A deep-sea launcher draws its vehicle up on a tether, probe first. This piece leads the probe into the latch, and later lets the tether run out sideways.

Sizes in mm, from the underside of the latch deck and the probe's axis:
- The deck is 25 mm steel plate with a 200 hole.
- A throat tube, 164 inside and 200 outside, hangs 68 below the deck; the piece goes round it.
- The probe is 160 across.
- The 29.5 tether may lead 66° off plumb, and must not bend tighter than a radius of 300.
- The hauled-up vehicle's float comes to 275 below the deck.
- The vehicle, 4.35 t, arrives at up to 0.23 m/s.
- Sea water; one a year.

The piece is a bell of revolution, and only one is needed, so it is spun from a round blank of S355, with anneals between the stages. It is welded to the steel deck and painted.

A narrow flange, 212 mm inside, lies flat on the deck and clears the throat tube. From there a steep wall runs down and flares to a mouth about 646 mm across, which gathers a probe that arrives well off centre.

The flare's inner face has a radius of 300 mm, the least the tether may take. It ends 77° off plumb, so a tether at 66° still leaves over the curve and not over the edge.

The wall is 4 mm throughout. The cone is 269.5 mm deep, which leaves 5.5 mm to the float when the vehicle is hauled right up.

The part in OpenSCAD (millimetres):

```openscad
// Dock cone.

$fn = 360;

CONE = [[106, 2], [118, 2, 10], [137, 142, 50], [212, 242, 298], [323, 267.5]];  // its middle, down from the latch deck
CONE_T = 4;
BEND_STEPS = 32;  // facets along each bend

function xy(p) = [p[0], p[1]];
function heading(a, b) = atan2(b[1] - a[1], b[0] - a[0]);
function along(a) = [cos(a), sin(a)];
function left(a) = [-sin(a), cos(a)];

// A line beside the middle of a bent sheet, off to its left; a point's third figure rounds the middle there.
function fold_line(points, off = 0) =
    let (last = len(points) - 1)
    [
        xy(points[0]) + off * left(heading(points[0], points[1])),
        for (i = [1 : last - 1])
            let (
                a = heading(points[i - 1], points[i]),
                turn = heading(points[i], points[i + 1]) - a,
                r = sign(turn) * points[i][2],
                centre = xy(points[i]) - r * tan(turn / 2) * along(a) + r * left(a)
            )
            for (k = [0 : BEND_STEPS])
                centre + (off - r) * left(a + turn * k / BEND_STEPS),
        xy(points[last]) + off * left(heading(points[last - 1], points[last]))
    ];

// The section of a bent sheet whose middle runs through the points.
module folded(points, thick) {
    upper = fold_line(points, thick / 2);
    lower = fold_line(points, -thick / 2);
    polygon(concat(lower, [for (i = [len(upper) - 1 : -1 : 0]) upper[i]]));
}

module cone() {
    rotate_extrude()
        folded(CONE, CONE_T);
}

cone();
```
